Please design the housing for a robot forearm's twist joint, to be built on the bench and slid in as a unit. The datum is its rear face on the axis, forward positive.

The rear face meets the forearm's end, which has a 294 mm mouth and a radius of about 175, with a ridge along its top, at 90°, 96 wide and 184 from the axis, and bulges of 63 radius round two gearboxes. These sit on the same face, 132.5 mm from the axis at 60° and 240°, each with a 54 pilot, four M6 on a 68 circle and a 6 mm torque pin. Their pinions are 50 across and end at 39, the washers and screws that hold them at 47.

Inside, a ring gear 225 across runs from 14 to 39, and its 170 hub needs a 200 × 10 seal at the rear. The bearing, 295 × 35 with twelve M10 on a 270 circle, starts at 55. A seal ring, 300 inside and 336 outside, closes the front at 78, on four M5 on a 317 circle. An encoder's read head sits on the rear face at 150°, on two M4 22 apart, their middle 110.5 from the axis.

Torque is 900 Nm, peak 2,200. Grease must stay in. 100 a year.

One piece should hold bearing, gear and both gearboxes, so that their distances come from a single machined part. I cast it in A356, poured upright round one core, harden it to T6 and machine the seats.

The rear wall is 12 mm thick and carries the seal. Six threads come through it into the grease: the two inner ones of each gearbox and the read head's two. Dry, they would let it seep out, so I have their screws set in threadlocker, which seals them. An M6 × 80 through a gearbox's 70 mm goes 10 deep and an M4 × 16 through the read head's 10 mm goes 6, so all end short of the gear at 14. The gear chamber is 242 mm wide, which leaves 8.5 mm round the teeth. The bearing sits 23 mm deep in a 295 bore. The gearbox pilots are bored 48 mm deep, so the pinions pass through them into mesh. Lobes round them continue the forearm's bulges and fade towards the front.

Ten M8 screws go through the wall on a 317 circle, at 30° steps without the two places over the pinions. At 12 kN each, which spares the aluminium under their heads, friction holds 10 × 12 × 0.15 × 0.1585 = 2.9 kNm, above the peak. A dowel and a diamond pin set the position. Two plugged ports in the side fill the chamber with grease.

The model, in FreeCAD:

```python
"""A4 gear housing."""

import math
import FreeCAD as App
import Part
from FreeCAD import Vector

STOCK = 3  # on cast faces that are machined
LEAD = 1  # lead-in chamfers
PITCH = {4: 0.7, 5: 0.8, 6: 1, 10: 1.5}
CLEAR = {8: 9}
COUNTERBORE = {8: 14}
PORT = 12
READ_HOLES = [(28, -11), (28, 11)]
READ_GAP = 0.5

# Bearing
OUTSIDE, BEARING_HOLES, OUTER_CIRCLE, BEARING_SCREW = 295, 12, 270, 10

# Cartridge
SEAT, FRONT, CHAMBER, SEAL, SCALE = 55, 78, 121, 100, 82
CARTRIDGE_WALL = 12

# Drives and their gearboxes
CENTRES = 2.5 * (88 + 18) / 2
DRIVE_ANGLES = (60, 240)
GEAR_WIDTH, DROP = 25, 14
PILOT, GEARBOX_CIRCLE, GEARBOX_SCREW = 27, 34, 6
DIAGONALS = (45, 135, 225, 315)
TORQUE_PIN = (6, 24)

FAIRING = 63
RIDGE, RIDGE_HALF = (184, 173), 48  # along the forearm's top: height at the rear and at the front
A4_CIRCLE, A4_ANGLES, A4_DOWELS, A4_GRIP = 158.5, (0, 30, 90, 120, 150, 180, 210, 270, 300, 330), (135, 345), 66
A4_RING_ANGLES = (15, 105, 195, 285)
A4_PORTS = ((23, 277), 173, 24)


def polar(radius, angles):
    return [Vector(radius * math.cos(math.radians(a)), radius * math.sin(math.radians(a)), 0) for a in angles]


def circle(radius, count):
    """A bolt circle that straddles the axes."""
    return polar(radius, [(k + 0.5) * 360 / count for k in range(count)])


def turned(profile):
    """Revolves (radius, level) points about the z axis."""
    points = [Vector(r, 0, z) for r, z in profile]
    face = Part.Face(Part.makePolygon(points + points[:1]))
    return face.revolve(Vector(0, 0, 0), Vector(0, 0, 1), 360)


def blind(size, depth, core, extra):
    return [(size / 2, 0), (size / 2, depth), (core, depth), (core, depth + extra), (0, depth + extra + 0.6 * core)]


def tapped(size, depth):
    """(radius, depth) points of one hole. Threads are drawn at their major diameter."""
    return blind(size, depth, (size - PITCH[size]) / 2, 2 * PITCH[size])


def reamed(size, depth):
    return blind(size, depth, size / 2 - 0.1, 1)


def drilled(profile, points, top, way=1):
    """Holes from the level top, down or (way=-1) up."""
    hole = turned([(0, top)] + [(r, top - way * depth) for r, depth in profile])
    return [hole.translated(p) for p in points]


# Cast body
drives = polar(CENTRES, DRIVE_ANGLES)
height = FRONT + 2 * STOCK
body = Part.makeCone(175, 175 - 6, height, Vector(0, 0, -STOCK))
fairings = [Part.makeCone(FAIRING, FAIRING - 28, FRONT - 6 + STOCK, p + Vector(0, 0, -STOCK)) for p in drives]

high = RIDGE[0]
outline = [(-RIDGE_HALF - 8, high - 30), (RIDGE_HALF + 8, high - 30), (RIDGE_HALF, high - 2), (0, high), (-RIDGE_HALF, high - 2)]
points = [Vector(x, y, -STOCK) for x, y in outline]
slope = Vector(0, RIDGE[1] - RIDGE[0], FRONT)
ridge = Part.Face(Part.makePolygon(points + points[:1])).extrude(slope)

body = body.multiFuse(fairings + [ridge]).removeSplitter()

# Rear and front faces
body = body.common(Part.makeCylinder(200, FRONT))

# Seal bore, gear chamber and bearing seat
seat = OUTSIDE / 2
body = body.cut(turned([
    (0, 0), (SEAL + LEAD, 0), (SEAL, LEAD), (SEAL, CARTRIDGE_WALL),
    (CHAMBER, CARTRIDGE_WALL), (CHAMBER, SEAT),
    (seat, SEAT), (seat, FRONT - LEAD), (seat + LEAD, FRONT), (0, FRONT),
]))

# Gearbox pilots
depth = DROP + GEAR_WIDTH + 9
pilot = turned([(0, 0), (PILOT + LEAD, 0), (PILOT, LEAD), (PILOT, depth), (0, depth)])
body = body.cut([pilot.translated(p) for p in drives])

# Some gearbox and read head threads come through the rear wall; threadlocker on their screws keeps the grease in
gearbox_holes = [p + q for p, turn in zip(drives, DRIVE_ANGLES)
                 for q in polar(GEARBOX_CIRCLE, [turn + a for a in DIAGONALS])]
gearbox_pins = polar(CENTRES + GEARBOX_CIRCLE, DRIVE_ANGLES)
read_turn = App.Rotation(Vector(0, 0, 1), 150)
read_holes = [read_turn.multVec(Vector(SCALE + READ_GAP + x, y, 0)) for x, y in READ_HOLES]

holes = drilled(tapped(GEARBOX_SCREW, 18), gearbox_holes, 0, -1)
holes += drilled(reamed(TORQUE_PIN[0], TORQUE_PIN[1] / 2 + 1), gearbox_pins, 0, -1)
holes += drilled(tapped(4, 13), read_holes, 0, -1)
holes += drilled(tapped(BEARING_SCREW, 2 * BEARING_SCREW - 1), circle(OUTER_CIRCLE / 2, BEARING_HOLES), SEAT)

# Grease ports
port_angles, port_radius, port_level = A4_PORTS
for direction in polar(1, port_angles):
    start = direction * (CHAMBER - 1) + Vector(0, 0, port_level)
    holes.append(Part.makeCylinder(PORT / 2, port_radius + 1 - (CHAMBER - 1), start, direction))

# Housing screws, dowel holes and ring screws
sink = FRONT - A4_GRIP
housing_screw = [(COUNTERBORE[8] / 2, 0), (COUNTERBORE[8] / 2, sink), (CLEAR[8] / 2, sink), (CLEAR[8] / 2, FRONT), (0, FRONT)]
holes += drilled(housing_screw, polar(A4_CIRCLE, A4_ANGLES), FRONT)
holes += drilled(reamed(6, 10), polar(A4_CIRCLE, A4_DOWELS), 0, -1)
holes += drilled(tapped(5, 13), polar(A4_CIRCLE, A4_RING_ANGLES), FRONT)

result = body.cut(holes).removeSplitter()
Part.show(result)
```
